The side wall of a folding charcoal grill is split lengthwise by a hinge; this is the half next to the floor. Datum: the lower hinge axis at mid-length; x along it, y outward, z up.

- Lower pin: 3 mm, 314 mm long, held in floor knuckles at |x| = 113.3 to 151.7. Between |x| = 0 and 112 the floor's edge curves round the pin at 2.7 mm radius. Ash must not escape there.
- Upper pin: 3 mm, 342 mm long, at y = 3, z = 46. It must not creep endways. The upper wall turns on it by knuckles at |x| < 14.7 and 90.8 to 130.7. At |x| = 16 to 89.5 the upper wall's tongues hang inside this wall, to about 12 mm below the pin; they meet its inner face and stop the hinge from bending outward.
- End panels prop the wall from inside, their edges at y = 0.55 level with the upper pin.
- Load: 16 N down through the upper pin, 4 N inward.
- Folds inward by 94°.
- Up to 500 °C beside the coals.
- Quantity: 60,000 a year.

The loads are small, so 0.6 mm stainless 430 is enough, stamped with its knuckles curled in the die.

The face is a trapezoid, 314 mm long below and 342 mm above, matching the two pins. Its inner face lies 2.25 mm inside the pin line, which leaves about 0.2 mm to the end panels' edges at the upper pin. The panels therefore take the inward push almost at once.

Knuckles fill the places the neighbours leave: |x| = 71.3 to 112.7 below, and 15.3 to 45.7 and 131.3 to 164.7 above. All are curled with 0.3 mm of play on the pin. The outermost upper ones are staked at |x| = 145, so the pin is fast here and the upper wall turns on it.

Between the lower knuckles a skirt wraps 90° under the pin. Its outside radius is 2.25 mm, so it laps inside the floor's curved edge with 0.45 mm of gap and still turns.

The model, in CadQuery:

```python
"""Lower side, laid flat: x runs up the wall, y along the hinges, z outward.

The inner face is at z = 0, and the axis of the lower pin at x = 0, z = AXIS_Z.
"""

from math import cos, hypot, radians, sin
import cadquery as cq

THIN = 0.6  # side walls
CORNER_R = 1
RELIEF = 1
WIRE = 3  # hinge pins
PLAY = 0.3  # of every wire in its seat
CURL_R = (WIRE + PLAY) / 2
CURL = 300
AXIS_Z = THIN + CURL_R  # from the inner face of a side wall to its pins
LOWER_EDGE = 2.5
END_PLAY = 0.6  # between knuckles
STAKE_L, STAKE_ARC, STAKE_X = 6, 60, 145  # two jaws stake the end knuckles of one leaf onto the pin
STAKE_R = WIRE / 2 - 0.04  # bites into the pin
BOTTOM_Y, BOTTOM_Z = 62, 59.5
MIDDLE_Y, MIDDLE_Z = 65, 105.5
BOTTOM_X = 157
MIDDLE_X = 171
BOTTOM_JOINTS = (71, 113, 152)
MIDDLE_JOINTS = (15, 46, 90.5, 131, 165)
SKIRT = 90  # degrees; between its knuckles the lower side wraps under the pin, into the gutter of the floor
LOWER_H = hypot(MIDDLE_Y - BOTTOM_Y, MIDDLE_Z - BOTTOM_Z)


def spans(*limits, inset=END_PLAY / 2):
    """Tabs between these limits, on both halves of a hinge."""
    half = [(a + inset, b - inset) for a, b in limits]
    return sorted({*half, *[(-b, -a) for a, b in half]})


def mirrored(half):
    return half + [(x, -y) for x, y in reversed(half)]


LOWER_FACE = [(LOWER_EDGE, BOTTOM_X), (LOWER_H - LOWER_EDGE, MIDDLE_X)]
KNUCKLE = (CURL, CURL_R)
SKIRTS = spans((RELIEF / 2 - BOTTOM_JOINTS[0], BOTTOM_JOINTS[0] - RELIEF / 2), (BOTTOM_JOINTS[2] + END_PLAY / 2, BOTTOM_X), inset=0)
LOWER_FLANGES = [(LOWER_H - LOWER_EDGE, 0, [LOWER_EDGE, KNUCKLE], spans(MIDDLE_JOINTS[:2], MIDDLE_JOINTS[3:])),
                 (-LOWER_EDGE, 180, [LOWER_EDGE, KNUCKLE], spans(BOTTOM_JOINTS[:2])),
                 (-LOWER_EDGE, 180, [LOWER_EDGE, (SKIRT, CURL_R)], SKIRTS)]


def flange(t, root, way, run, where):
    """Sheet that leaves a flat face at its root, and is bent along the run."""
    flat, (angle, radius) = run
    x, z = root + flat, t + radius  # axis of the bend

    def on_bend(r, turn):
        return x + r * sin(radians(turn)), z - r * cos(radians(turn))

    strip = cq.Workplane("XY")
    for start, end in where:
        tab = (
            cq.Workplane("XZ", origin=(0, start, 0))
            .moveTo(root, 0)
            .lineTo(x, 0)
            .threePointArc(on_bend(radius + t, angle / 2), on_bend(radius + t, angle))
            .lineTo(*on_bend(radius, angle))
            .threePointArc(on_bend(radius, angle / 2), (x, t))
            .lineTo(root, t)
            .close()
            .extrude(start - end)
        )
        strip = strip.union(tab)
    return strip.rotate((0, 0, 0), (0, 0, 1), way)


def stakes(radius, t):
    """Opposite patches of sheet at this radius, on both end knuckles of the pin."""
    patch = (
        cq.Workplane("XY")
        .pushPoints([(radius + t / 2, -STAKE_X), (radius + t / 2, STAKE_X)])
        .rect(t, STAKE_L)
        .revolve(STAKE_ARC, (0, 0, 0), (0, -1, 0))
    )
    jaws = [patch.rotate((0, 0, 0), (0, 1, 0), 90 + jaw) for jaw in (0, 180)]
    return jaws[0].union(jaws[1]).translate((LOWER_H, 0, AXIS_Z))


staked = True

side = (
    cq.Workplane("XY")
    .polyline(mirrored(LOWER_FACE))
    .close()
    .extrude(THIN)
    .edges("|Z")
    .edges(">X")
    .fillet(CORNER_R)
)
for f in LOWER_FLANGES:
    side = side.union(flange(THIN, *f))
if staked:
    side = side.union(stakes(STAKE_R, THIN)).cut(stakes(STAKE_R + THIN, PLAY))

result = side
```
